Each clamping station has a slide that pushes a flange toward a fixed stop. Your piece is the track under it, welded along a 100 mm wide tube with 20 mm corner radii. Measure from the stop's face toward the cylinder.

- The slide is 200 mm long. Its gibs stand 120.8 mm apart beside the track and 104 mm apart beneath it, and their grooves are 12.4 mm high. It works between 305 and 1,005 mm and must go on from above, complete with gibs.
- The stop's weldment reaches back to -156 mm. The cylinder's anchor sits from 1,720 to 1,860 mm.
- A 10 mm wear plate lies on top, held by M8 screws at 29 and 705 mm.
- Supports with 20 mm pins, 20 mm long, plug through that plate at 60, 110, 160, 210, 260, 360 and 460 mm.
- Allow 7 kN of lift at one end of the slide.

Flux dust is normal. 72 a year.

A flat strip does the whole job, so it is laser-cut from S355 plate. It runs from -170 to 1,885 mm, under both the stop and the anchor.

**Width:** 120 mm leaves 0.4 mm on each side in the gibs and gives them 8 mm of grip underneath.

**Thickness:** the pins reach 10 mm below the wear plate, so 12 mm keeps them off the tube. It also leaves 0.4 mm of play in the height of the gibs' grooves, but ordinary 12 mm plate may be up to 0.9 mm thicker and would jam there. So gauge the plate before cutting, and use none over 12.3 mm. Lift puts 3.5 kN on each edge, 26 mm out from the flat of the tube. Over about 65 mm of length that is 6 x 3,500 x 26 / (65 x 12²) = 58 MPa.

**Loading gap:** from 1,200 to 1,430 mm both edges are cut back, which leaves a neck of 100 mm. The gibs, 104 mm apart, drop past it, and the slide then moves toward the stop. The gap lies beyond the slide's working range, so it cannot come off in use.

The pin holes are 21 mm, so the wear plate locates the pins. The two M8 holes are tapped.

The model, in FreeCAD:

```python
"""Guide strip. The stop's face is at x = -905, and +x points toward the cylinder; z = 0 is the underside."""

import FreeCAD as App
import Part
from FreeCAD import Vector

STRIP_X, STRIP_W, STRIP_T = (-1075, 980), 120, 12
STRIP_GAP_X, STRIP_GAP_L, STRIP_NECK = 410, 230, 100  # the slide block drops on here
STOP_X = -905
WEAR_SCREW_X = (-876, -200)
SUPPORT_X = [STOP_X + x for x in (60, 110, 160, 210, 260, 360, 460)]
SUPPORT_PIN = 20


def holes(d, points):
    """Holes along z, right through."""
    return [Part.makeCylinder(d / 2, STRIP_T + 2, Vector(x, y, -1)) for x, y in points]


part = Part.makeBox(STRIP_X[1] - STRIP_X[0], STRIP_W, STRIP_T, Vector(STRIP_X[0], -STRIP_W / 2, 0))

gap_w = STRIP_W - STRIP_NECK
gaps = []
for y in (-STRIP_W / 2, STRIP_W / 2):
    gap = Part.makeBox(STRIP_GAP_L, gap_w, STRIP_T + 2,
                       Vector(STRIP_GAP_X - STRIP_GAP_L / 2, y - gap_w / 2, -1))
    upright = [e for e in gap.Edges if abs(e.CenterOfMass.z - STRIP_T / 2) < 1e-3]
    gaps.append(gap.makeFillet(8, upright))

part = part.cut(gaps)
part = part.cut(holes(8, [(x, 0) for x in WEAR_SCREW_X]))
part = part.cut(holes(SUPPORT_PIN + 1, [(x, 0) for x in SUPPORT_X]))

result = part
Part.show(result)
```
